Two of these, one on the other, hold the foam of an aquarium filter. Each needs room for at least 150 cm3 and may be up to 90 mm tall. Water rises through it at 1,200 L/h, and the foam must not fall out when the chamber is lifted off.

The column here has a barrel outline, 57 mm deep and 55 wide, with a flat back against a rail. Datum is the seam below. The piece underneath has an opening 1.8 mm inside the outline, with bead seats 8 mm wide and at least 0.6 mm deep at the middle of front and rear, 4 mm below the seam. The piece above enters with a plug 7 mm long, 1.95 mm inside the outline, with 7 mm beads 4 mm below its own seam. Both joints carry 7 N in lifting and must part at 15 to 40 N by wet hands.

200,000 a year.

Since the chamber stacks on its twin, its top copies the opening below it and its bottom copies the plug above it. It is moulded in ABS, 83 mm tall from seam to seam. With the plug it measures 90 mm, right at the limit; 84 mm between the seams would be 1 mm over. The 73 mm of foam still fits, with 1 mm to spare below the next plug. Two chambers at 83 mm make the column 2 mm shorter than at 84 mm, so the rail's designer is asked to take 2 mm out of the rail beside them.

The wall is 1.8 mm at the rim and thickens to 2.65 mm at the bottom, from 0.6 degrees of draft on the core. With 73 mm of foam over about 25 cm2 it holds 183 cm3.

The floor is a grid at the plug's lower end: 18 slots of 3 × 19 mm, about 990 mm2 open. The foam stands on a narrow ledge 7 mm above the grid, so water can spread before it enters.

Ramped beads on the plug click in and let go under a straight pull. A recessed oval panel, 0.8 mm deep with seven slanted ribs, gives wet fingers a hold on each side. Two side slides form the outside, so the front falls away from a middle seam.

The part in FreeCAD (millimetres):

```python
"""Chamber."""

import math

import FreeCAD as App
import Part
from FreeCAD import Vector

LENGTH, WIDTH = 81, 55
SIDE_R = 270
FRONT_R = 300
CORNER_R = 5.5
SIDE_CENTRE = SIDE_R - WIDTH / 2
CHAMBER_L = 57
DRAFT, PLAY, ROOT_R = 0.6, 0.3, 0.6
SEAM_H, SEAM_W = 0.1, 1.8
CHAMBER_H = 83
WALL = 1.8
FLOOR = 2
SPIGOT_H = 7
SPIGOT_WALL = 1.6
SPIGOT_PLAY = 0.15
SPIGOT_LEAD = 0.8
MOUTH_LEAD = 0.5
BEAD_OUT, BEAD_W, BEAD_LAND, BEAD_LEAD, BEAD_HOLD, BEAD_DOWN, WINDOW_H = 0.6, 7, 0.6, 26, 36, 4, 3.2
PANEL_X, PANEL_Z, PANEL_W, PANEL_H, PANEL_DEEP = 31.5, 44, 27.5, 57, 0.8
PANEL_RIBS, PANEL_PITCH, PANEL_RIB_W, PANEL_SLANT = 7, 6.2, 2, 43
GRID_SLOTS, GRID_PITCH, GRID_W, GRID_L = 9, 5, 3, 19


def rise(length, angle=DRAFT):
    return length * math.tan(math.radians(angle))


def reach(centre, towards, radius):
    return centre + (towards - centre).normalize() * radius


def plan(length, inset=0, corner=1, narrow=0):
    """The outline, cut off at length. Front and back fall away from the middle seam, as draft for the side slides.

    narrow draws the whole outline in further, corner radii included.
    """
    slope = math.radians(1)
    back = Vector(length - inset - narrow / math.cos(slope), 0, 0)
    side, side_r = Vector(LENGTH / 2, -SIDE_CENTRE, 0), SIDE_R - inset - narrow
    front, front_r = Vector(FRONT_R, -rise(FRONT_R, 1), 0), FRONT_R - inset - narrow
    nose = Vector(FRONT_R - math.sqrt(front_r**2 - front.y**2), 0, 0)

    # Rear corner, between the back and the side
    rear_r = max(corner - inset, 1) - narrow
    out = Vector(math.cos(slope), math.sin(slope), 0)
    along = Vector(-math.sin(slope), math.cos(slope), 0)
    depth = (back - side).dot(out) - rear_r
    rear = side + out * depth + along * math.sqrt((side_r - rear_r) ** 2 - depth**2)

    # Front corner, between the side and the front
    fore_r = max(CORNER_R - inset, 1) - narrow
    gap = (side - front).Length
    axis = (side - front).normalize()
    depth = (gap**2 + (front_r - fore_r) ** 2 - (side_r - fore_r) ** 2) / (2 * gap)
    height = math.sqrt((front_r - fore_r) ** 2 - depth**2)
    fore = front + axis * depth + Vector(axis.y, -axis.x, 0) * height

    # One half from back to nose, each arc with a point on its middle
    half = [back, rear + out * rear_r]
    for centre, radius, end in (
        (rear, rear_r, reach(side, rear, side_r)),
        (side, side_r, reach(side, fore, side_r)),
        (fore, fore_r, reach(front, fore, front_r)),
        (front, front_r, nose),
    ):
        half += [reach(centre, (half[-1] + end) * 0.5, radius), end]
    other = [Vector(p.x, -p.y, 0) for p in reversed(half)]
    edges = [Part.LineSegment(half[0], half[1])]
    edges += [Part.Arc(*half[i : i + 3]) for i in (1, 3, 5, 7)]
    edges += [Part.Arc(*other[i : i + 3]) for i in (0, 2, 4, 6)]
    edges.append(Part.LineSegment(other[8], other[9]))
    return Part.Wire([edge.toShape() for edge in edges])


def bottom_edges(shape):
    return min(shape.Faces, key=lambda face: face.CenterOfMass.z).Edges


def tub(length, inset, start, end, angle=DRAFT, edge=0, corner=1):
    """The outline drawn from one height to another, narrowing by the draft angle; edge rounds its bottom."""
    first = plan(length, inset, corner).translated(Vector(0, 0, start))
    if angle:
        narrow = rise(abs(end - start), angle)
        last = plan(length, inset, corner, narrow).translated(Vector(0, 0, end))
        body = Part.makeLoft([first, last], True, True)
    else:
        body = Part.Face(first).extrude(Vector(0, 0, end - start))
    if edge:
        body = body.makeFillet(edge, bottom_edges(body))
    return body


def beads(length, wall, width=BEAD_W):
    tip = wall + rise(BEAD_DOWN) - BEAD_OUT
    low, high = -BEAD_DOWN - BEAD_LAND / 2, -BEAD_DOWN + BEAD_LAND / 2
    bead = (
        tub(length, tip, low, high, 0, corner=CORNER_R)
        .fuse(tub(length, tip, low, low - 1.8, BEAD_LEAD, corner=CORNER_R))
        .fuse(tub(length, tip, high, high + 1.2, BEAD_HOLD, corner=CORNER_R))
    )
    band = Part.makeBox(length, width, SPIGOT_H, Vector(0, -width / 2, -BEAD_DOWN - SPIGOT_H / 2))
    return bead.common(band)


def seat_pins(length, z):
    # The rear beads sit in windows behind the rail
    top = z - BEAD_DOWN + BEAD_LAND / 2 + rise(BEAD_OUT, 90 - BEAD_HOLD)
    return Part.makeBox(length, BEAD_W + 1, WINDOW_H, Vector(length / 2, -(BEAD_W + 1) / 2, top - WINDOW_H))


def mouth(length, wall, z):
    # What is cut from a rim at z that takes a spigot: a lead-in and the beads' seats
    return (
        seat_pins(length, z)
        .fuse(beads(length, wall, BEAD_W + 1).translated(Vector(0, 0, z)))
        .fuse(tub(length, wall - MOUTH_LEAD, z, z - 1, 35, corner=wall + 0.7))
    )


def spigot(length, wall):
    # The plug below z = 0 that enters a mouth of that wall, its lead measured along the drafted side
    lead_z = SPIGOT_LEAD * math.cos(math.radians(1)) - SPIGOT_H
    sections = [
        plan(length, wall + SPIGOT_PLAY, wall + 1.6, narrow).translated(Vector(0, 0, z))
        for z, narrow in (
            (0, 0),
            (lead_z, rise(-lead_z, 1)),
            (-SPIGOT_H, rise(SPIGOT_H, 1) + SPIGOT_LEAD),
        )
    ]
    return Part.makeLoft(sections, True, True)


def front_seam(bottom, top):
    """The fine ridge down the front, where the mould's side slides meet."""
    tip = Vector(-SEAM_H, 0, bottom)
    ridge = Part.makePolygon(
        [tip, Vector(SEAM_H, -SEAM_W / 2, bottom), Vector(SEAM_H, SEAM_W / 2, bottom), tip]
    )
    return Part.Face(ridge).extrude(Vector(0, 0, top - bottom))


def slot(length, width):
    # A round-ended slot along y, length over its ends
    r = width / 2
    y = length / 2 - r
    edges = [
        Part.LineSegment(Vector(r, -y, 0), Vector(r, y, 0)),
        Part.Arc(Vector(r, y, 0), Vector(0, y + r, 0), Vector(-r, y, 0)),
        Part.LineSegment(Vector(-r, y, 0), Vector(-r, -y, 0)),
        Part.Arc(Vector(-r, -y, 0), Vector(0, -y - r, 0), Vector(r, -y, 0)),
    ]
    return Part.Wire([edge.toShape() for edge in edges])


def chamber_room():
    return tub(CHAMBER_L, WALL, CHAMBER_H, FLOOR)


def make_chamber():
    ribs = []
    for i in range(PANEL_RIBS):
        z = PANEL_Z + (i - (PANEL_RIBS - 1) / 2) * PANEL_PITCH - PANEL_RIB_W / 2
        rib = Part.makeBox(2 * PANEL_H, 2 * WIDTH, PANEL_RIB_W, Vector(PANEL_X - PANEL_H, -WIDTH, z))
        ribs.append(rib.rotated(Vector(PANEL_X, 0, PANEL_Z), Vector(0, 1, 0), PANEL_SLANT))
    panel = (
        Part.Face(slot(PANEL_H, PANEL_W))
        .extrude(Vector(0, 0, 2 * WIDTH))
        .rotated(Vector(0, 0, 0), Vector(1, 0, 0), 90)
        .translated(Vector(PANEL_X, WIDTH, PANEL_Z))
        .cut(ribs)
        .cut(tub(CHAMBER_L, PANEL_DEEP, 0, CHAMBER_H, 0))
    )

    # grid floor
    narrow = 2 * rise(FLOOR, 1)
    grid_slot = Part.makeLoft(
        [slot(GRID_L, GRID_W), slot(GRID_L - narrow, GRID_W - narrow).translated(Vector(0, 0, FLOOR))],
        True,
        True,
    )
    grid = [
        grid_slot.translated(
            Vector(CHAMBER_L / 2 + (i - (GRID_SLOTS - 1) / 2) * GRID_PITCH, side * (GRID_L + 2) / 2, -SPIGOT_H)
        )
        for i in range(GRID_SLOTS)
        for side in (-1, 1)
    ]

    shell = tub(CHAMBER_L, 0, 0, CHAMBER_H, 0)
    return (
        shell.makeChamfer(PLAY, bottom_edges(shell))
        .fuse(front_seam(2 * PLAY, CHAMBER_H))
        .fuse(spigot(CHAMBER_L, WALL))
        .fuse(beads(CHAMBER_L, WALL))
        .cut(chamber_room())
        .cut(tub(CHAMBER_L, WALL + SPIGOT_PLAY + SPIGOT_WALL, FLOOR, FLOOR - SPIGOT_H, 1, ROOT_R))
        .cut(mouth(CHAMBER_L, WALL, CHAMBER_H))
        .cut(panel)
        .cut(grid)
        .removeSplitter()
    )


result = make_chamber()
Part.show(result)
```
